A 250 mm fan of 2.2 kg cools the condenser of a laboratory chiller, and this part must carry it and make it draw all its air through the fins, against up to 200 Pa. In mm from the fan's axis and forward from the face behind the condenser's end plates, the fan's feet take M5 screws on a 204 square; the plates have M5 threads at ±144.5 across, 110 below and 125 above the axis, and end 151.5 above it; the fins start 51 forward, end 103 forward and reach 150 up; and the deck is 164 below. A tray's leg stands on top with about 20 N, 6 behind the fins' front plane, a filter slides past 0.3 in front of that plane, its frame shutting the gap of 14 between fins and deck, and 2,000 sets a year are built.

The fan needs a wall behind the coil and a lid above it, and one sheet bent over the end plates gives both. It is 1.21 mm galvanised steel, cut flat and bent.

The upright baffle is 304 mm wide and ends 1 mm above the deck. Its 258 mm opening leaves 4 mm round the fan's blades: room for assembly errors, with little air leaking back past the tips. The baffle stands 51 mm behind the fins, so the fan can draw from the corners of the coil as well as from the circle in front of it. Four M5 clinch nuts take the fan's feet, since the sheet is too thin for threads.

The roof rests on the end plates, 1.5 mm above the fins, and closes the way over them. Its front edge turns up by 12 mm. That stiffens the roof close to the line where the tray's leg presses on it, and stays behind the filter's path.

CAD program (CadQuery, mm):

```python
"""Shroud, drawn in its place in the chiller: x from the cabinet's middle, y forward from its rear face, z up from the floor.

The brief's datum, the fan's axis at the face behind the end plates, lies at (-12, 500, 237.42).
"""

import cadquery as cq

T, BASE_T = 1.21, 3.42  # 18 and 10 gauge, bent to an inner radius of one thickness
SCREW_HOLE = 5.5
CLINCH = {3: (4.2, 6.3, 1.5), 4: (5.4, 7.9, 2), 5: (6.4, 8.7, 2), 6: (8.7, 11, 4)}  # self-clinching nuts: hole, body, height
CASTOR_H = 70
DECK = CASTOR_H + BASE_T
TUBE_PITCH = 30
PASSES = 10
FIN_H = PASSES * TUBE_PITCH
COIL_X, COIL_FRONT, COIL_BACK, COIL_Z = -12, 603, 500, DECK + 14  # the coil's middle, its fins' front plane, the face behind its end plates, its fins' foot
SHROUD_X, ROOF = 152, COIL_Z + FIN_H + 1.5
FAN, FAN_D, FAN_FEET = (COIL_X, COIL_BACK - T, COIL_Z + FIN_H / 2), 250, 204
SHROUD_SCREWS = [(s * 144.5, z) for s in (-1, 1) for z in (-110, 125)]  # from the fan's axis


def bend(y, z):
    """The sheet's edge through a corner of its section."""
    return cq.selectors.NearestToPointSelector((COIL_X, y, z))


shroud = (
    cq.Workplane("YZ", origin=(COIL_X, 0, 0))
    .polyline([
        (COIL_BACK, DECK + 1), (COIL_BACK, ROOF), (COIL_FRONT, ROOF), (COIL_FRONT, ROOF + 12),
        (COIL_FRONT - T, ROOF + 12), (COIL_FRONT - T, ROOF + T), (COIL_BACK - T, ROOF + T), (COIL_BACK - T, DECK + 1),
    ])
    .close()
    .extrude(SHROUD_X, both=True)
)
shroud = shroud.edges(bend(COIL_BACK, ROOF) + bend(COIL_FRONT - T, ROOF + T)).fillet(T)
shroud = shroud.edges(bend(COIL_BACK - T, ROOF + T) + bend(COIL_FRONT, ROOF)).fillet(2 * T)

shroud = (
    shroud.copyWorkplane(cq.Workplane("XZ", origin=FAN))
    .pushPoints([(0, 0)]).hole(FAN_D + 8)
    .pushPoints(SHROUD_SCREWS).hole(SCREW_HOLE)
    .rarray(FAN_FEET, FAN_FEET, 2, 2).hole(CLINCH[5][0])
)

result = shroud
```
